Twenty times a year we need a closure for the underside of a bench fixture, to keep fingers and dust away from 24 V wiring. A technician removes it for service and should not have to take the feet off first.

Datum: centre line, y rearward; the housing's underside runs from y -50 to 285 and is 350 wide, with R60 front corners. The opening is 302 wide from y 10 to 249 and narrows to 278 beyond, ending at y -26 and 261. Four round feet, 20 mm in diameter and 15 high, stand at (±160,-11) and (±160,270).

M4 nuts wait in the rim at (±161,60), (±161,200), (0,-36) and (0,271). The cover carries only itself. One person lifts the whole fixture, so weight counts. The room is dry.

A flat blank does the job: nothing loads it, and the rim backs it all round. It is laser cut from 1.5 mm 5052 and powder coated. Its area is about 0.106 m², so it weighs 0.43 kg; steel of the same thickness would weigh about 1.25 kg.

The outline steps in at the feet. It is 338 wide between them and 294 wide beside them, which leaves 3 mm to each foot, so the cover drops straight off with the feet in place. It still overlaps the opening by 8 mm at the feet and 18 mm elsewhere.

The front corners are rounded to R30, which keeps them inside the housing's R60. The other corners are R5. Six 4.5 mm holes take M4 screws. Sheet and a low screw head together use under 4 mm of the 15 mm beneath the housing.

The part in CadQuery (millimetres):

```python
"""Bottom cover."""

import cadquery as cq

WIDTH, DEPTH, FRONT = 350, 285, -50  # the housing's width, and y at its rear and front
CORNER_R = 60
SHEET = 1.5
FOOT_X, FOOT_Y = 160, (-11, 270)
COVER_INSET, COVER_ROOM = 6, 13  # to the cover's edge, from the housing's outside and from a foot's axis
COVER_SCREWS = [(side * 161, y) for y in (60, 200) for side in (-1, 1)] + [(0, -36), (0, 271)]
CLEAR = {3: 3.4, 4: 4.5, 5: 5.5, 8: 9}


def mirrored(points):
    """Corners of the half at +x, followed by their mirror images."""
    return points + [(-x, y) for x, y in reversed(points)]


def between_feet(inset, room):
    """Corners of an outline that stays inset from the housing's outside and room from the feet's axes."""
    x, narrow, (y0, y1) = WIDTH / 2 - inset, FOOT_X - room, FOOT_Y
    return mirrored([(narrow, FRONT + inset), (narrow, y0 + room), (x, y0 + room), (x, y1 - room), (narrow, y1 - room), (narrow, DEPTH - inset)])


COVER_OUTLINE = between_feet(COVER_INSET, COVER_ROOM)

result = (
    cq.Workplane("XY")
    .polyline(COVER_OUTLINE)
    .close()
    .extrude(SHEET)
    .edges("|Z and (not <Y)")
    .fillet(5)
    .edges("|Z and <Y")
    .fillet(CORNER_R / 2)
    .faces(">Z")
    .workplane(origin=(0, 0, SHEET))
    .pushPoints(COVER_SCREWS)
    .hole(CLEAR[4])
)
```
